- The rear bearing of a hoist's hand lever, fixed in the brake cover.
- Datum: the cover's top face. The cover is 2 mm steel sheet with a 68.3 mm hole.
- The lever's rear plate, 4 mm thick with a 70.4 mm hole, turns on this part from 0.5 to 4.5 mm above the cover. It must not lift off.
- A brake gear turns inside, 64 mm in diameter. At 8.5 mm above the cover it widens to 80 mm, and it sinks by up to 1.5 mm as the linings wear.
- Sideways load from the lever: 1.6 kN at full hand pull.
- Slow, part-turn motion in dust and damp.
- One in each hoist, 6,000 a year.

There are only 3.2 mm between the gear and the edge of the lever plate's hole on each side, so screws are out. A thin ring, flared over under the sheet, needs no room of its own. I turn it from mild steel tube, soft enough to flare, and zinc plate it.

The bore is 65 mm, 0.5 mm clear of the gear all round. The 68 mm stem leaves a 1.5 mm wall, which is spread to 73 mm beneath the cover and grips 2.3 mm of sheet all round.

Above the cover the ring steps out to 70 mm. That shoulder sits on the sheet and is also the bearing: 1,600 / (70 x 4) = 5.7 MPa. It is 4.8 mm long, so the lever plate keeps 0.8 mm of play.

A 76 mm flange holds the plate down. With fully worn linings the gear's rim arrives 8.5 - 1.5 = 7 mm above the cover. A flange 2.2 mm thick would end just there and leave no clearance, and a rim that rests on the flange no longer clamps the brake, so the load can drop. The flange is therefore 1.5 mm thick: it ends 4.8 + 1.5 = 6.3 mm above the cover and stays 0.7 mm clear of the rim.

The part in CadQuery (millimetres):

```python
"""Lever collar. The cover's top face is at z = 58 (BRAKE_TOP), with the lever above it.
tail: how far the stem stands out of the cover before it is flared."""

import cadquery as cq

COVER_T = 2
BRAKE_TOP = 58
LEVER_BACK = 58.5
INNER_T = 4
LEVER_FLOOR = LEVER_BACK + INNER_T
COLLAR_BORE = 65
COLLAR_STEM = 68
COLLAR_D = 70
COLLAR_FLANGE = 76
COLLAR_FLARE = 73


def spin(profile):
    """A solid of revolution about Z through corners (r, height)."""
    return cq.Workplane("XZ").polyline(profile).close().revolve(360, (0, 0), (0, 1))


COLLAR_UNDER, COLLAR_FLARE_H = BRAKE_TOP - COVER_T, 1.5
COLLAR = [(COLLAR_STEM / 2, BRAKE_TOP), (COLLAR_D / 2, BRAKE_TOP), (COLLAR_D / 2, LEVER_FLOOR + 0.3), (COLLAR_FLANGE / 2, LEVER_FLOOR + 0.3),
          (COLLAR_FLANGE / 2, LEVER_FLOOR + 1.8), (COLLAR_BORE / 2, LEVER_FLOOR + 1.8)]  # 0.7 below the gear's rim when the linings are worn
tail = None

z, stem = COLLAR_UNDER - (tail or COLLAR_FLARE_H), COLLAR_STEM / 2
end = [(stem, z)] if tail else [(COLLAR_FLARE / 2, z), (COLLAR_FLARE / 2, COLLAR_UNDER), (stem, COLLAR_UNDER)]
collar = spin([(COLLAR_BORE / 2, z), *end, *COLLAR])

result = collar
```
